- Two of these hold a cylindrical battery housing of about 3 kg on the floor of an underwater vehicle, one under each end flange.
- Datum: the housing's axis, level. The flange is 110 mm across and 12 mm wide, with two radial M4 threads, 8.5 mm deep, 30 degrees either side of straight down.
- The floor's top is 60 mm below the axis. It is 10 mm thick, with M5 clearance holes at x ±55 and screws from below that reach 14 mm above it.
- Between them the floor has an opening 88 mm wide and 18 mm long along the axis.
- Dropped on a quay, the housing may load each cradle with ten times its share: about 150 N.
- Sea water, next to anodised aluminium.
- 200 needed a year.

A rigid yoke has to turn two radial screws into two vertical ones. I mill it from 10 mm 6061 plate, so it fits within the flange's 12 mm, and hard anodise it like its neighbour.

The upper side is a 55 mm radius that seats the flange. Underneath, flats at 30 degrees lie square to the M4 screws, 9 mm outside the flange; a 16 mm screw then enters 7 mm of thread. The belly reaches 64 mm below the axis, 4 mm under the floor's surface, and uses the opening there.

Two feet, 14 mm wide, stand on the floor at x ±55. Their M5 threads are 17 mm deep, more than the screws' 14.

In a drop each side carries 75 N from foot to radial screw, 23 mm across. At that screw its 4.5 mm hole leaves a section of 5.5 by 9 mm, so that is 1,725 / 74 = 23 MPa, far below the alloy's yield.

The model, in build123d:

```python
"""Battery cradle. Origin on the housing's axis, at half the plate's thickness; y points up, z along the axis.
FLOOR_Z and BATTERY_Z are heights above the vehicle's feet."""

from math import cos, radians, sin, tan
from build123d import *

PITCH = {2: 0.4, 3: 0.5, 4: 0.7, 5: 0.8, 6: 1, 10: 1.5, 14: 1.5, 20: 1.5}
CLEARANCE = {2: 2.4, 3: 3.4, 4: 4.5, 5: 5.5, 6: 6.6}
TAP_RUN_OUT = 3  # pitches of drilled hole under a blind thread
FLOOR_Z = 48
FLOOR_T = 10
FLOOR_TOP = FLOOR_Z + FLOOR_T
TUBE_D = 110
SADDLE_T = 10
SADDLE_R = 64
SADDLE_ANGLE = 30
BATTERY_Z = 118
CRADLE_W, CRADLE_TOP, CRADLE_FOOT_W = 124, -30, 14
CRADLE_SCREW_X = (CRADLE_W - CRADLE_FOOT_W) / 2
DOWN = (Align.CENTER, Align.CENTER, Align.MAX)
BOTH = (-1, 1)


def at(point, z=(0, 0, 1), x=None):
    """A place with its z axis, and if need be its x axis."""
    return Location(Plane(origin=point, z_dir=z, x_dir=x))


def polar(r, angle):
    return r * cos(radians(angle)), r * sin(radians(angle))


def radial(r, angle, z):
    """A place on a cylinder, looking outward."""
    return at((*polar(r, angle), z), (*polar(1, angle), 0), (0, 0, 1))


def mirrored(half):
    return half + [(-p[0], *p[1:]) for p in reversed(half) if p[0]]


def outline(points):
    """A polygon; a third number rounds that corner."""
    with BuildSketch() as sketch:
        with BuildLine():
            Polyline(*[p[:2] for p in points], close=True)
        make_face()
        for x, y, r in (p for p in points if len(p) == 3):
            fillet(sketch.vertices().sort_by_distance((x, y, 0))[0], r)
    return sketch.sketch


def drill(places, d, depth):
    with Locations(*places):
        Cylinder(d / 2, depth, align=DOWN, mode=Mode.SUBTRACT)


def tap(places, m, depth, through=False):
    drill(places, m, depth)
    if not through:
        drill(places, m - PITCH[m], depth + TAP_RUN_OUT * PITCH[m])


def saddle_slope(x):
    """Height of the flat under a saddle's radial screw, at x from the housing's axis."""
    return (x * sin(radians(SADDLE_ANGLE)) - SADDLE_R) / cos(radians(SADDLE_ANGLE))


SADDLE_KEEL = (SADDLE_R * tan(radians(SADDLE_ANGLE / 2)), -SADDLE_R, 4)
SADDLE_HOLES = [radial(SADDLE_R, 270 + i * SADDLE_ANGLE, 0) for i in BOTH]
CRADLE_TAPS, CRADLE_TAP_DEPTH = [at((i * CRADLE_SCREW_X, FLOOR_TOP - BATTERY_Z, 0), (0, -1, 0)) for i in BOTH], 17

heel, sole = CRADLE_W / 2 - CRADLE_FOOT_W, FLOOR_TOP - BATTERY_Z
with BuildPart() as cradle:
    with BuildSketch():
        add(outline(mirrored([SADDLE_KEEL, (heel, saddle_slope(heel), 3.5), (heel, sole, 1), (CRADLE_W / 2, sole, 1), (CRADLE_W / 2, CRADLE_TOP, 5)])))
        Circle(TUBE_D / 2, mode=Mode.SUBTRACT)
    extrude(amount=SADDLE_T / 2, both=True)
    drill(SADDLE_HOLES, CLEARANCE[4], SADDLE_T)
    tap(CRADLE_TAPS, 5, CRADLE_TAP_DEPTH)

result = cradle.part
```
